A delivery robot's thin, curved end panel needs a hold at each upright corner, and its row of round vents there should let air in without showing the inside.

Datum: robot's middle; x outward, y across, z up from the hip axes.

- Panel: 2.5 mm thick, bulging on 1,000 mm in plan and 2,400 mm in height. Six 19 mm holes at y = −217, z = 221 to 336, 23 mm apart. Its outer face is at x = 282 at the lowest hole and 271 at the highest.
- The panel has no screw holes and must show none.
- Frame: an upright sheet whose inner face is at y = −236, with 4.5 mm holes at x = 206, z = 150 and 255. M4 screws come from outside.
- The panel comes off with this part for service.
- Rain and sun; 40 a year.

With no screws allowed in the panel, the part is bonded behind it and screwed to the frame. Its front must match a double curve, so I print it in PA12: at 40 a year that costs no tool.

A band 3.4 mm thick and up to 34 mm wide follows the panel's inner face with 0.1 mm for adhesive. Collars in the first and last vent holes, 0.2 mm smaller on the radius, place the panel while the bond sets.

Each vent is filled by a 14 mm round eye on a 4 mm upright bar. The eye hides the inside, and the ring left open round it gives about 110 mm² for air, or half of that inside the two collars.

Two arms run back to the frame. They widen from 12 mm at the screw towards the panel, where the load spreads into the bond. Each ends in a 14 mm boss with a hole for an M4 insert, so the screws can be undone many times.

The model, in CadQuery:

```python
"""Corner strip B."""

import math
import cadquery as cq

HALF_W, NOSE_X = 241, 313
PLAN_R, END_R, END_Z = 1000, 2400, 40  # the ends bulge in plan and lean in toward the roof
SKIN = 2.5
BOND = 0.1
VENT_Y, VENT_Z, VENT_PITCH, VENTS, VENT_D, VENT_EYE = 217, 221, 23, 6, 19, 14
THIN = 2
WALL_X = 190
CHEEK_Y = 238
STRIP_X, STRIP_Z = 206, (150, 255)


def end_x(y, z, inset=0):
    """How far the box's ends reach from its middle."""
    reach = END_R - PLAN_R + math.sqrt((PLAN_R - inset) ** 2 - y**2)
    return NOSE_X - END_R + math.sqrt(reach**2 - (z - END_Z) ** 2)


def hull(inset=0, half=HALF_W):
    """The box between its side panels, less a wall of `inset`."""
    sections = []
    for z in range(60, 461, 100):
        side, middle = end_x(half, z, inset), end_x(0, z, inset)
        sections.append(
            cq.Workplane("XY", origin=(0, 0, z))
            .moveTo(side, -half)
            .threePointArc((middle, 0), (side, half))
            .lineTo(-side, half)
            .threePointArc((-middle, 0), (-side, -half))
            .close()
            .val()
        )
    return cq.Workplane(obj=cq.Solid.makeLoft(sections))


VENT_POINTS = [(VENT_Y, VENT_Z + k * VENT_PITCH) for k in range(VENTS)]
END_PLANE = cq.Plane(origin=(WALL_X, 0, 0), xDir=(0, 1, 0), normal=(1, 0, 0))
STRIP_INSERTS = [(STRIP_X, z) for z in STRIP_Z]


def make_corner_strip_a():
    """Bonded behind a corner of the face: six vent eyes, and two posts that reach the bulkhead. Collars in the first and last vent locate it."""
    edge = CHEEK_Y - THIN
    cheek = cq.Workplane("XZ", origin=(0, edge, 0))
    vents = cq.Workplane(END_PLANE).pushPoints(VENT_POINTS)

    bars = vents.rect(4, VENT_D).extrude(150)
    openings = vents.circle(VENT_D / 2).extrude(150).cut(bars)
    pad = (
        cq.Workplane("XY")
        .box(100, 34, 222)
        .translate((260, edge - 17, 243))
        .cut(hull(2 * SKIN + 1, HALF_W + 9))
        .cut(openings)
    )
    for z in STRIP_Z:
        arm = (
            cheek.polyline([(STRIP_X, z - 6), (300, z - 15), (300, z + 15), (STRIP_X, z + 6)])
            .close()
            .extrude(6)
        )
        pad = pad.union(arm)
    pad = (
        pad.union(cheek.pushPoints(STRIP_INSERTS).circle(7).extrude(12))
        .intersect(hull(SKIN + BOND))
        .cut(cheek.pushPoints(STRIP_INSERTS).circle(2.5).extrude(9))
    )

    inner = hull(SKIN + 2, HALF_W + 9)
    collars = (
        cq.Workplane(END_PLANE)
        .pushPoints([VENT_POINTS[0], VENT_POINTS[-1]])
        .circle(VENT_D / 2 - 0.2)
        .circle(VENT_D / 2 - 1.2)
        .extrude(150)
        .intersect(hull(1.2))
        .cut(inner)
    )
    eyes = vents.circle(VENT_EYE / 2).extrude(150).intersect(hull()).cut(inner)
    return eyes.union(pad).union(collars)


result = make_corner_strip_a().mirror("XZ")
```
